Wanted, 50,000 times a year: the cover of a 65 mm indoor quadcopter, which shields a circuit board that sheds 2.5 W, carries the camera and takes a 10 N thumb on roof or lens. From the floor midway between the rotors, nose toward -y, in mm: it stands on posts ending at z 14.4, at x ±18.4 and at y 18.4, with 1.4 screws, and keeps 16 away from the rotor axes at x, y ±23, and below z 14.5 also clear of the guard rings round them, 17.25 in radius; a 3.2 rubber antenna bush sits under the roof at x -4.4, y 2.8, and two 1.3 wires leave rearward near x 5. The camera, 13.7 wide with a 9.9 lens, is pushed in from below and tilts by hand from level to 35° on 2.2 journals along x at y -10.1, z 23.3, with a 3 x 1.5 O-ring each side to be squeezed by faces at x ±7.15, and a lip 9.4 above the axis to be stopped at level.

A cover that is thumbed and crashed should give and recover, so it is PP with a 0.8 mm skin, domed for stiffness. It is injection moulded with a slide at each side.

The slides form four gills a side, 1.2 mm wide, which let air past the board, and the recesses for the pivot screws. Between the rotors the body narrows to two ears. Bosses under them reach down to the side posts, and a flat tab sits on the rear one.

Inside, two cheeks squeeze the O-rings. They are 1.3 mm thick at the floor of the pivot screws' recesses. Left solid to the outside above these, they would be 3 to 4 mm thick in a 0.8 mm skin, which leaves sink marks on the sides and slows the cooling. So each recess runs on upward as a slot, its floor 1.3 to 1.4 mm from the cheek's face, until it runs out of the side near z 29. At the 3.2 mm that the screw's head needs, the slot would leave a wall of 1.6 to 1.8 mm on its tail side, twice the skin; it is 4.8 mm wide, which leaves 0.8 to 1 mm. A ramp at each cheek's foot compresses the ring as the camera goes in from below, and a groove leads the journal up to its hole. A thumb's 10 N on the lens is 5 N a side: over 2.2 x 0.85 mm, 2.7 MPa.

A rib under the roof meets the camera's lip at level. A collar holds the antenna bush, and a rounded notch at the rear lets the wires out. The raised band and the two fins are styling.

The model, in FreeCAD:

```python
"""Canopy."""

import math
import FreeCAD as App
import Part
from FreeCAD import Vector

MOTOR_XY = 23  # rotors on a 46 square, 65 across
POST_R = 18.4  # board posts on a 26 square, set as a diamond
DRAFT = 1
M14_CLEAR = 1.5
POST_TOP = 14.4
SKIN, SKIRT_Z = 0.8, POST_TOP
CANOPY = [  # y at the skirt, y at the roof, half width, height, half width of the band, its step, fullness of the roof
    (-13.3, -13.0, 8.5, 31.8, 3.8, 0.35, 3.5),
    (-10.5, -10.3, 10.8, 32.5, 4.2, 0.7, 2.5),
    (-7, -7, 12.8, 33.2, 4.6, 0.8, 2.25),
    (-3, -3, 14.0, 33.7, 4.9, 0.8, 2.25),
    (1, 0.9, 14.3, 33.9, 5.2, 0.8, 2.25),
    (5, 4.7, 13.6, 33.7, 5.6, 0.8, 2.25),
    (9, 8.2, 11.8, 33.2, 5.7, 0.7, 2.25),
    (12, 10.9, 9.4, 32.3, 5.1, 0.5, 2.25),
    (14.2, 12.8, 7.2, 30.6, 3.8, 0.3, 2.25),
    (15.4, 14.1, 5.2, 28.0, 2.5, 0.2, 2.25),
    (16, 15.0, 3.2, 24.5, 1.4, 0.1, 2.25),
]
SIDE_FULL, SIDE_LEAN, BAND_EDGE = 3.8, 0.03, 0.8
SHOULDER_W, SHOULDER_RISE = 1.3, 0.3  # a ledge runs along each side of the band
EAR_Z, EAR_R = 18.1, 4
EAR_BOSS_D = 3.8
WING = [(9, 9.2, 12.1), (11, 7.4, 10.3), (13.5, 5.8, 8.1), (16, 4.8, 6.3), (18.7, 4.2, 5.1)]  # x, half width on top and at the skirt
WING_RISE, WING_RISE_X, WING_BLEND = 2, 10, 1
SPARE_HOLE_D, SPARE_HOLE_X = 1.1, 15.9
TAB_R = 2.6  # rear tab
NOTCH_X, NOTCH_W, NOTCH_H = 5.3, 3.4, 5.4  # for the battery lead
FIN = [(2, 2.6, 7, 33.5), (5.5, 2.1, 7.7, 34.5), (8.3, 2.0, 7.4, 35.2), (10.5, 2.1, 6, 36)]  # y, inner x, outer x, height
FIN_FOOT, FIN_TIP = 29, 0.4
GILL_W, GILL_Y, GILL_PITCH, GILL_RAKE, GILL_FOOT = 1.2, -4.4, 3, 0.9, 20.4
GILL_HEADS = [28.6, 29.8, 30.2, 29.8]
GILL_TOE_X, GILL_TOE_LEAN = 14.7, 3  # the first gill runs on down, into the shelf
PIVOT_Y = -10.1
PIVOT_Z = 23.3
RECESS_D = 3.2
RECESS_W = 4.8  # the recess widens above the screw's head and runs on up, out of the side, so that the cheek isn't solid there
CHEEK_X, CHEEK_R, CHEEK_T = 7.15, 3.1, 1.3
CHEEK_RAMP_L, CHEEK_RAMP_T, GUIDE_T = 2, 0.7, 0.45  # a ramp squeezes the O-ring as the bezel goes in, and a groove guides its journal to the bearing hole
ANTENNA_X = -4.4
ANTENNA_Y = 2.8
ANTENNA_HOLE_D = 3
COLLAR_Z = 30.6
BEZEL_W = 13.7
BEZEL_WALL = 1
BEZEL_BACK = -2.2
BEZEL = [(0, 8.4, 7.5), (3, 7.8, 7.2), (5.2, 6.2, 6.5), (6.3, 4.7, 6), (7, 3.1, 5.4)]  # x, radius of the brow, reach of the chin
LIP_W = 3
SUPPLY_PADS = [(8.1, 10), (6.3, 11.8)]
PIVOT_SHOULDER_D = 2.2


def slope(degrees):
    return math.tan(math.radians(degrees))


def outline(*points):
    """A closed wire of straight lines."""
    return Part.makePolygon([Vector(*p) for p in points + points[:1]])


def spline(points, **tangents):
    curve = Part.BSplineCurve()
    curve.interpolate(Points=points, **tangents)
    return curve.toShape()


def bezier(*poles):
    curve = Part.BezierCurve()
    curve.setPoles(list(poles))
    return curve.toShape()


def loft(sections):
    """A smooth solid through the sections."""
    return Part.makeLoft(sections, True, False, False, 8)


def flared_slot(start, end, width, length, draft):
    """A slot between two centres in the XY plane, which widens along its length in z."""
    sections = []
    for z, r in ((0, width / 2), (length, width / 2 + abs(length) * slope(draft))):
        a, b = Vector(*start, z), Vector(*end, z)
        along = (b - a).normalize() * r
        across = Vector(-along.y, along.x, 0)
        sections.append(Part.Wire([
            Part.makeLine(a - across, b - across),
            Part.Arc(b - across, b + along, b + across).toShape(),
            Part.makeLine(b + across, a + across),
            Part.Arc(a + across, a - along, a - across).toShape(),
        ]))
    return Part.makeLoft(sections, True, True)


def flared_block(x, y, width, depth, top, height, draft):
    """A block with its upper corner at x, y, which widens downward."""
    sections = []
    for z, grow in ((top, 0), (top - height, height * slope(draft))):
        x1, x2, y1, y2 = x - grow, x + width + grow, y - grow, y + depth + grow
        sections.append(outline((x1, y1, z), (x2, y1, z), (x2, y2, z), (x1, y2, z)))
    return Part.makeLoft(sections, True, True)


def arch(y_low, y_top, half, height, band, step, full, low=SKIRT_Z - 1, shoulder=SHOULDER_RISE):
    """A section of the canopy: two full sides, each with a shoulder, and the raised band between them."""
    rise = height - SKIRT_Z

    def on_dome(angle, lift=0.0):
        z = rise * math.sin(angle) ** (2 / SIDE_FULL)
        return (half - SIDE_LEAN * z) * math.cos(angle) ** (2 / full), SKIRT_Z + z + lift

    def at_x(x):
        return math.acos((x / (half - SIDE_LEAN * rise)) ** (full / 2))

    def point(x, z):
        return Vector(x, y_low + (y_top - y_low) * (z - SKIRT_Z) / rise, z)

    share = min(1, band / 4.5)
    foot, crease = (band + w * share for w in (BAND_EDGE, BAND_EDGE + SHOULDER_W))
    lift = shoulder * min(1, step / 0.7)
    side = [(half + SIDE_LEAN * (SKIRT_Z - low), low)] + [on_dome(at_x(crease) * k, lift * k ** 6) for k in (0.01, 0.06, 0.18, 0.38, 0.66, 1)]
    ledge = [side[-1], on_dome(at_x((foot + crease) / 2), lift * 0.75), on_dome(at_x(foot))]
    top = [on_dome(at_x(band), step), on_dome(at_x(band / 2), step * 1.15), on_dome(math.pi / 2, step * 1.2)]
    knee = ((ledge[-1][0] * 0.52 + top[0][0] * 0.48), ledge[-1][1] * 0.35 + top[0][1] * 0.65)
    runs = [side, ledge, [ledge[-1], knee, top[0]], top + [(-x, z) for x, z in top[-2::-1]]]
    runs += [[(-x, z) for x, z in reversed(run)] for run in runs[2::-1]]
    edges = [spline([point(*p) for p in run]) for run in runs]
    return Part.Wire(edges + [Part.makeLine(point(*runs[-1][-1]), point(*side[0]))])


def dome(wall=0.0):
    """The canopy's body, or with a wall the room in it, which runs out at the arch."""
    if not wall:
        return loft([arch(*row) for row in CANOPY])
    rows = []
    for before, row, after in zip(CANOPY[:1] + CANOPY, CANOPY, CANOPY[1:] + CANOPY[-1:]):
        run = after[0] - before[0]
        across = Vector(run, after[2] - before[2], 0).normalize()
        along = Vector(after[1] - before[1], after[3] - before[3], 0).normalize()
        back = wall * min(across.y, 0) if row is not CANOPY[-1] else -wall
        rows.append((row[0] + back, row[1] + back, row[2] - wall * (across.x if back else 1 / across.x), row[3] - wall * (along.x if back else 1), row[4] - wall / 2, *row[5:]))
    first = rows[0]
    rows[0] = (first[0] - 0.2, first[1] - 0.2, BEZEL_W / 2 + 0.85, *first[3:])
    return loft([arch(*row, low=SKIRT_Z - 2, shoulder=0) for row in rows])


def wing(wall=0.0):
    """The shelf that carries an ear, with skirts that follow the rings; with a wall, the room under it."""
    sections, top, low = [], EAR_Z - wall, SKIRT_Z - 0.5 - wall
    for x, crown, skirt in WING:
        x += wall * (x == WING[-1][0])
        crown, skirt = crown - wall * 0.6, skirt - wall * 1.1
        flanks = [
            spline(
                [Vector(x, s * crown, top), Vector(x, s * skirt, low)],
                InitialTangent=Vector(0, s * 1.2, 0),
                FinalTangent=Vector(0, s * (skirt - crown - 0.6) / 4, -1),
            )
            for s in (-1, 1)
        ]
        sections.append(Part.Wire([
            flanks[0],
            Part.makeLine(Vector(x, -skirt, low), Vector(x, skirt, low)),
            flanks[1],
            Part.makeLine(Vector(x, crown, top), Vector(x, -crown, top)),
        ]))
    return loft(sections)


def fin():
    """A fin that grows out of the band's edge."""
    sections = []
    for y, inner, outer, height in FIN:
        at = lambda x, z: Vector(x, y + (height - z) * 0.1, z)
        heel, toe, nose, crest = at(inner - 0.3, FIN_FOOT), at(outer, FIN_FOOT), at(inner, height - FIN_TIP), at(inner + FIN_TIP, height)
        sections.append(Part.Wire([
            Part.makeLine(heel, nose),
            bezier(nose, at(inner + 0.05, height), crest),
            bezier(crest, at(inner + 2 * FIN_TIP, height), at(outer, height - 3), toe),
            Part.makeLine(toe, heel),
        ]))
    return loft(sections)


def both(solid):
    return [solid, solid.mirror(Vector(0, 0, 0), Vector(1, 0, 0))]


def under_skirt():
    """All that lies below the canopy's lower edge, which rises toward the ears."""
    x, far = WING[-1][0] - 0.15, 2 * MOTOR_XY
    edge = [(WING_RISE_X, SKIRT_Z), (x, SKIRT_Z + WING_RISE), (x + 0.05, EAR_Z - SKIN), (far, EAR_Z - SKIN), (far, 0)]
    return Part.Face(outline(*[(u, -far, v) for u, v in edge + [(-u, v) for u, v in reversed(edge)]])).extrude(Vector(0, 2 * far, 0))


def canopy_body():
    """The canopy as a solid."""
    body = dome().fuse(both(wing())).removeSplitter()
    # the edges where the wings meet the dome, above the skirt
    seams = [
        edge for edge in body.Edges
        if SKIRT_Z < max(v.Z for v in edge.Vertexes) < EAR_Z + 0.1
        and max(abs(v.X) for v in edge.Vertexes) < WING[-1][0] - 1
    ]
    body = body.makeFillet(WING_BLEND, seams)
    body = body.fuse(both(fin())).removeSplitter()
    ears = [Part.makeCylinder(EAR_R, SKIN, Vector(x, 0, EAR_Z - SKIN)) for x in (-POST_R, POST_R)]
    body = body.fuse(ears).removeSplitter()
    tab = flared_slot((0, POST_R - 2), (0, POST_R), 2 * TAB_R, 2 * SKIN, 0)
    tab.translate(Vector(0, 0, SKIRT_Z - SKIN))
    return body.fuse(tab).removeSplitter()


def cheek():
    """The pad on which the +x O-ring bears, with its ramp and its guide groove"""
    low = PIVOT_Z - CHEEK_R - CHEEK_RAMP_L
    x, wide = CHEEK_X - 1, CHEEK_R + 0.4
    narrow = wide - 15 / slope(88.5)
    pad = Part.Face(outline(
        (x, PIVOT_Y - narrow, low), (x, PIVOT_Y + narrow, low), (x, PIVOT_Y + wide, low + 15), (x, PIVOT_Y - wide, low + 15),
    )).extrude(Vector(7, 0, 0))
    face = lambda z: (CHEEK_X - (z - PIVOT_Z) * slope(0.6), -MOTOR_XY, z)
    side = outline(
        face(low + 15), face(low + CHEEK_RAMP_L), (CHEEK_X + CHEEK_RAMP_T, -MOTOR_XY, low),
        (CHEEK_X + 6, -MOTOR_XY, low), (CHEEK_X + 6, -MOTOR_XY, low + 15),
    )
    pad = pad.common(Part.Face(side).extrude(Vector(0, 2 * MOTOR_XY, 0)))
    guide_w = PIVOT_SHOULDER_D + 0.2
    pad = pad.cut(flared_block(CHEEK_X - GUIDE_T, PIVOT_Y - guide_w / 2, 2 * GUIDE_T, guide_w, PIVOT_Z, PIVOT_Z - low, 1.5))
    pad = pad.cut(Part.makeCylinder(PIVOT_SHOULDER_D / 2 + 0.1, CHEEK_T, Vector(CHEEK_X + GUIDE_T - CHEEK_T, PIVOT_Y, PIVOT_Z), Vector(1, 0, 0)))
    # cored out under the pivot's recess
    return pad.cut(flared_block(CHEEK_X + CHEEK_T + 0.3, PIVOT_Y, 6, 2 * CHEEK_R, PIVOT_Z - RECESS_D / 2 - SKIN - 0.1, CHEEK_R, DRAFT))


def canopy_room():
    """The room under the canopy, less the cheeks that carry the bezel, with the notch for the battery lead and the toes of the first gills."""
    room = dome(SKIN).fuse(both(wing(SKIN))).removeSplitter()
    room = room.cut(both(cheek()))
    stop_y = PIVOT_Y - BEZEL_BACK - BEZEL_WALL
    room = room.cut(Part.makeBox(LIP_W + 1, SKIN, 3, Vector(-(LIP_W + 1) / 2, stop_y - SKIN, PIVOT_Z + BEZEL[0][1] + 0.2)))  # the camera's stop
    room = room.cut(Part.makeCone(ANTENNA_HOLE_D / 2 + SKIN, ANTENNA_HOLE_D / 2 + SKIN + 0.1, 6, Vector(ANTENNA_X, ANTENNA_Y, COLLAR_Z)))

    y, low, top = SUPPLY_PADS[1][1], SKIRT_Z - 1, SKIRT_Z + NOTCH_H
    wide = NOTCH_W / 2 + 0.3
    narrow = wide - (NOTCH_H + 1) / slope(87)
    notch = Part.Face(outline(
        (NOTCH_X - wide, y, low), (NOTCH_X + wide, y, low), (NOTCH_X + narrow, y, top), (NOTCH_X - narrow, y, top),
    )).extrude(Vector(0, 5, 0))
    notch = notch.makeFillet(1.2, [e for e in notch.Edges if e.BoundBox.ZMin > top - 0.1 and e.BoundBox.YLength > 1])
    room = room.fuse(notch).removeSplitter()

    toes = []
    reach = (4 - (GILL_W - 0.1)) / 2
    for x in (2 - GILL_TOE_X, GILL_TOE_X - 2):
        toe = flared_slot((x - reach, GILL_Y), (x + reach, GILL_Y), GILL_W - 0.1, -(GILL_FOOT - EAR_Z + 2 * SKIN), GILL_TOE_LEAN)
        toe.translate(Vector(0, 0, GILL_FOOT))
        toes.append(toe)
    return room.fuse(toes).removeSplitter()


def side_cuts(to_x=16):
    """The gills and the pivot's recess and bearing hole of the +x side."""
    to_side = App.Rotation(Vector(1, 1, 1), 120)  # x to y, y to z, z to x
    cuts = []
    for k, head in enumerate(GILL_HEADS):
        y = GILL_Y + k * GILL_PITCH
        gill = flared_slot((y, GILL_FOOT), (y - GILL_RAKE, head), GILL_W, to_x - CHEEK_X, 0.6)
        gill.Placement = App.Placement(Vector(CHEEK_X, 0, 0), to_side)
        cuts.append(gill)
    foot = PIVOT_Z - RECESS_D / 2 + RECESS_W / 2
    recess = flared_slot((PIVOT_Y, foot), (PIVOT_Y, foot + 8), RECESS_W, to_x - CHEEK_X - CHEEK_T, 0.6)  # its upper end lies clear of the side
    recess.Placement = App.Placement(Vector(CHEEK_X + CHEEK_T, 0, 0), to_side)
    cuts.append(recess)
    bearing = Part.makeCylinder(PIVOT_SHOULDER_D / 2 + 0.1, CHEEK_T, Vector(CHEEK_X, PIVOT_Y, PIVOT_Z), Vector(1, 0, 0))
    return bearing.multiFuse(cuts)


def ear_bosses():
    """A boss under each ear reaches down to its post"""
    return [Part.makeCone(EAR_BOSS_D / 2 - 0.05, EAR_BOSS_D / 2, EAR_Z - SKIN / 2 - SKIRT_Z, Vector(x, 0, SKIRT_Z)) for x in (-POST_R, POST_R)]


def screw_holes():
    holes = [(side * x, 0, EAR_Z, d) for side in (-1, 1) for x, d in ((POST_R, M14_CLEAR), (SPARE_HOLE_X, SPARE_HOLE_D))] + [(0, POST_R, SKIRT_Z + SKIN, M14_CLEAR)]
    return [Part.makeCylinder(d / 2, top - SKIRT_Z + 1, Vector(x, y, SKIRT_Z - 1)) for x, y, top, d in holes]


def antenna_hole():
    return Part.makeCone(ANTENNA_HOLE_D / 2 - 0.05, ANTENNA_HOLE_D / 2 + 0.1, 10, Vector(ANTENNA_X, ANTENNA_Y, COLLAR_Z - 1))


canopy = canopy_body()
canopy = canopy.cut(canopy_room())
canopy = canopy.cut(under_skirt())
canopy = canopy.fuse(ear_bosses()).removeSplitter()
canopy = canopy.cut(screw_holes())
canopy = canopy.cut(both(side_cuts()))
canopy = canopy.cut(antenna_hole())

result = canopy.removeSplitter()
Part.show(result)
```
